The platen of a shirt printing press is a 12 mm fibreboard, 450 mm wide, on a single arm under its middle. This part stiffens the board and carries it on the arm. Distances run forward from the board's rear edge.

- The board is full width up to 414 mm, then curves in to 154 mm at 482 mm and on into a narrow neck.
- The arm is a 40 mm square tube along the centre line. Its top is 8 mm below the board's underside.
- A steel saddle that grips the arm hangs from the part. Its two side walls, 49.6 mm apart over the outside and 140 mm long, meet the part level with the arm's top. Its middle is at 200 mm, within 1 mm of the centre line.
- Wood screws 4 x 12 mm with 8 mm countersunk heads hold the board.
- The squeegee presses with 100 N, at worst on a front corner.
- 8,000 a year.

The free edge of the board decides the width. A strip 200 mm wide, held only at the arm, would overhang 205 mm and sink about 3.3 mm under 100 N. A bracket 240 mm wide cuts the bare overhang to 105 mm, which by itself sinks about 0.45 mm. But the bracket's wings bend too: 2.5 mm of steel is only about 0.6 times as stiff as the 12 mm board. Board and wing together, from the arm outwards, add about 1.8 mm, so the edge sinks about 2.2 mm, a third less than without the bracket. More width would gain little, as even a bracket as wide as the board leaves about 2 mm; a stiffer edge needs ribs pressed across the wings. It is 380 mm long, and its front end narrows to 110 mm so that it stays under the board where the neck begins.

The 8 mm down to the arm is made without a spacer: 2.5 mm of sheet plus a runner pressed 5.5 mm deep. The runner's flat is 61 mm wide. The arm bears on it over its full width, and about 5 mm is left outside each saddle wall for the weld.

S235 is blanked and pressed; the runner's walls slope at 45 degrees so that the sheet can flow. Six holes are countersunk to keep the screw heads flush, and two 6 mm holes locate the blank in the die. It is powder-coated.

CAD program (build123d, mm):

```python
"""Bracket. Upside down: the board lies against z = 0, and the runner rides on the whole width of the platen arm.
y runs forward, and y = 0 lies 290 mm forward of the board's rear edge."""

from math import radians, tan
from build123d import *

SHEET = 2.5
M8_HOLE = 9
SQUARE = (40, 40, 2.5)
PLATEN_T = 12
PLATEN_Z = 225
PLATEN_ARM_Z = 185
BRACKET_W = 240
BRACKET_L = 380
BRACKET_NOSE = (55, 50)
RUNNER_W, RUNNER_L, RUNNER_R, BRACKET_PILOT = 70, 350, 12, 6
RUNNER_H = PLATEN_Z - PLATEN_T - SHEET - PLATEN_ARM_Z - SQUARE[1] / 2
BOARD_SCREWS = [(x, y) for x in (-105, 105) for y in (-125, 25, 175)]
SCREW_HEAD = 8
SCREW_HOLE = 4.4


def mirrored(half):
    return half + [(-x, y, r) for x, y, r in reversed(half)]


BRACKET_OUTLINE = mirrored([(BRACKET_W / 2, -BRACKET_L / 2, 10), (BRACKET_W / 2, BRACKET_L / 2 - BRACKET_NOSE[1], 20), (BRACKET_NOSE[0], BRACKET_L / 2, 20)])


def outline(corners):
    with BuildSketch() as shape:
        Polygon(*[c[:2] for c in corners], align=None)
        for x, y, r in corners:
            fillet(shape.vertices().sort_by_distance((x, y, 0))[0], r)
    face = shape.face()
    return face if face.normal_at().Z > 0 else -face


def blank(corners, thickness, holes=(), d=M8_HOLE):
    with BuildPart() as plate:
        extrude(outline(corners), thickness)
        for at in holes:
            with Locations(at):
                Hole(d / 2)
    return plate.part


def bump(length, width, height, radius=None):
    """An emboss along y with 45 degree walls, standing on z = 0; without a corner radius its ends are round."""
    with BuildPart() as form:
        with BuildSketch():
            RectangleRounded(width, length, radius) if radius else SlotOverall(length, width, rotation=90)
        extrude(amount=height, taper=45)
    return form.part


def runner(skin):
    """The bracket's pressed runner on z = skin: its hollow for a skin of 0, its back for one of SHEET."""
    grow = skin * tan(radians(22.5))
    return Pos(0, 0, skin) * bump(RUNNER_L + 2 * grow, RUNNER_W + 2 * grow, RUNNER_H, RUNNER_R + grow)


with BuildPart() as bracket:
    add(blank(BRACKET_OUTLINE, SHEET))
    add(runner(SHEET))
    add(runner(0), mode=Mode.SUBTRACT)
    with Locations(*[(x, -y, SHEET) for x, y in BOARD_SCREWS]):
        CounterSinkHole(SCREW_HOLE / 2, SCREW_HEAD / 2, counter_sink_angle=90)
    with GridLocations(BRACKET_W / 2, 0, 2, 1):
        Hole(BRACKET_PILOT / 2)  # for the die's pilots

result = bracket.part
```
